- Job: back the bottom seam of a drone's fuselage, where two thin ASA half shells meet on the centre plane, and guide the second half's edge as it closes.
- Datum: y aft from the nose, z up from the floor.
- Shell: 1.3 mm thick. Its outside on the centre line is at z 99.5 (y 60), 91.5 (100), 86 (150), 82.5 (220), 81 (300) and 81.5 (380). Across, it rises 1.5 to 2.2 mm at 20 mm from the centre.
- Each half stops 0.08 mm short of the centre plane.
- Ends: a frame's face at y 58 and a screw lug at y 423.
- Two frames cross at y 143 and 309. Each leaves 1.8 mm above the shell.
- Temperature: -10 to +40 °C.
- 150 a year.

The strip has to lie close against a surface that curves both ways, so I form it from the same ASA as the shells. It then bonds with the same glue and grows with them in the heat.

It is 20 mm wide, which gives each half a lap of almost 10 mm. Its outer face follows the shell's inside with 0.1 mm for glue. It is bonded into one half first, and the free half of its width then guides the other shell.

The wall is 1 mm. With the glue, its top is 1.1 mm above the shell at the centre and about 1.5 mm at the edges, so it passes under both frames' 1.8 mm reliefs in one piece.

It runs from y 59 to 415, 1 mm behind the front frame and 8 mm short of the lug. A vacuum-forming tool and a simple trim suit 150 a year.

The model, in build123d:

```python
"""Front keel strip. Bonded into the port half first, it guides the starboard half's edge and laps the seam"""

from functools import cache
from math import cos, hypot, radians, sin
from build123d import *

HULL_WALL = 1.3
BOND = 0.1
HULL = [(2, 13, 165, 139, 2), (6, 23.5, 173.5, 131, 2.05), (15, 38, 186.5, 121, 2.1), (35, 55.5, 204.5, 108.5, 2.1),
        (60, 68, 219.5, 99.5, 2.1), (100, 80.5, 237.5, 91.5, 2.1), (150, 90.5, 252.5, 86, 2.1), (220, 99, 266.5, 82.5, 2.1),
        (300, 103.5, 275, 81, 2.1), (380, 105, 279, 81.5, 2.1), (450, 104, 280, 84, 2.1), (520, 101, 279.5, 89, 2.1),
        (600, 95, 277.5, 97, 2.1), (680, 86.5, 275, 108, 2.1), (750, 77, 272.5, 119.5, 2.1), (820, 67, 270, 132.5, 2.1),
        (900, 55.5, 267.5, 148, 2.1), (980, 45.5, 265, 163, 2.05), (1050, 38, 263.5, 176, 2.05), (1150, 30, 261.5, 194, 2),
        (1215, 26.3, 260.4, 205.5, 2), (1242, 25.2, 260.1, 209.3, 2), (1260, 25, 260, 210, 2)]
SEAM_STRIP = 20
STRIP_WALL = 1
SEAM_STRIPS = {"Front keel strip": (59, 415, -1), "Rear keel strip": (849, 1040, -1), "Front roof strip": (315, 561, 1), "Rear roof strip": (849, 1075, 1)}
MIN = Align.MIN
MID = Align.CENTER


def oval(y, half, middle, above, below, full_above, full_below):
    """A superelliptic section across the y axis."""
    points = []
    for k in range(24):
        c, s = cos(radians(225 + 15 * k)), sin(radians(225 + 15 * k))
        high, n = (above, full_above) if s > 0 else (below, full_below)
        r = (abs(c) ** n + abs(s) ** n) ** (-1 / n)
        points.append(Vector(half * r * c, y, middle + high * r * s))
    return Wire([Edge.make_spline(points, periodic=True, parameters=list(range(25)))])


def inset(rows, k, column, wall):
    """How far a wall reaches in along one column of a table whose first column is the length."""
    a, b = rows[max(k - 1, 0)], rows[min(k + 1, len(rows) - 1)]
    return wall * hypot(1, (b[column] - a[column]) / (b[0] - a[0]))


def hull_sections(wall):
    sections = []
    for k, (y, half, top, bottom, n) in enumerate(HULL):
        half, top, bottom = half - inset(HULL, k, 1, wall), top - inset(HULL, k, 2, wall), bottom + inset(HULL, k, 3, wall)
        sections.append(oval(y, half, (top + bottom) / 2, (top - bottom) / 2, (top - bottom) / 2, n, n))
    return sections


@cache
def hull(wall=0):
    """The fuselage's body, or the room inside a wall."""
    return Solid.make_loft(hull_sections(wall))


name = "Front keel strip"

front, rear, side = SEAM_STRIPS[name]
with BuildPart() as strip:
    add(hull(HULL_WALL + BOND))
    with Locations((0, front, 200 + side * 75)):
        Box(SEAM_STRIP, rear - front, 150, align=(MID, MIN, MID), mode=Mode.INTERSECT)
    add(hull(HULL_WALL + BOND + STRIP_WALL), mode=Mode.SUBTRACT)

result = strip.part
```
